Opposite its tilt motor, a drone's camera hangs on a free-running pivot, and this small part links the bearing to the yoke. Measured outward from the yoke's inner face, the bearing (5 mm bore, inner ring 7 mm outside) lies at z = -7 to -2 mm; two yoke halves close on the part between flats 6.4 mm apart, in a pocket 8 mm wide from z = 0 to 4.5, whose hub face stands at z = -0.4, with free space beyond to z = 9. It carries 8 N in a hard landing and no torque, works outdoors, and must not wander endwise; 20,000 a year.

No torque means no flats are needed, so every surface can be round and come off one lathe. I take stainless 303, which turns cleanly and resists rust; at 8 N its strength hardly matters.

The journal is ground to 5.006 mm for a light press in the bearing. Behind it a 6.6 mm shoulder, smaller than the 7 mm inner ring, touches that ring alone.

The yoke grips a neck of 6.4 mm diameter and 4.95 mm length. Collars of 8 mm on both sides of it stop the part from moving endwise. In the 8 mm pocket the round neck can shift 0.8 mm fore and aft, so the axle lines itself up with the bearing before the yoke is tightened. After that only friction holds it in that direction, which is enough for 8 N. The whole part is 12.5 mm long.

The part in build123d (millimetres):

```python
"""Idle axle."""

from build123d import *

UP = (0, 0, 1)
YOKE_IN = 52.5
AXLE_D = 8
AXLE_FLATS = 6.4
SADDLE = 4.5
TILT_JOURNAL = 5.006
AXLE_NECK = (-0.4, SADDLE + 0.05)
IDLE_SEAT = 50.5


def spun(profile, at=(0, 0, 0), way=UP):
    """A profile of (radius, height) revolved about an axis; a third number rounds that corner."""
    with BuildPart() as body:
        with BuildSketch(Plane.XZ) as sketch:
            Polygon(*[corner[:2] for corner in profile], align=None)
            for r, h, radius in (corner for corner in profile if len(corner) > 2):
                fillet(sketch.vertices().sort_by_distance((r, h, 0))[0], radius)
        revolve(axis=Axis.Z)
    return Plane(at, z_dir=way) * body.part.solid()


def ring(outer, inner, start, end):
    return spun([(inner / 2, start), (outer / 2, start), (outer / 2, end), (inner / 2, end)])


def cut(*solids):
    add(list(solids), mode=Mode.SUBTRACT)


IDLE_AXLE = [(2.2, -7), (TILT_JOURNAL / 2, -6.7), (TILT_JOURNAL / 2, IDLE_SEAT - YOKE_IN), (3.3, IDLE_SEAT - YOKE_IN), (3.3, -1.5), (AXLE_D / 2, -1.5), (AXLE_D / 2, SADDLE + 1)]

with BuildPart() as axle:
    add(spun([(0, IDLE_AXLE[0][1]), *IDLE_AXLE, (0, IDLE_AXLE[-1][1])]))
    cut(ring(AXLE_D + 1, AXLE_FLATS, *AXLE_NECK))

result = axle.part
```
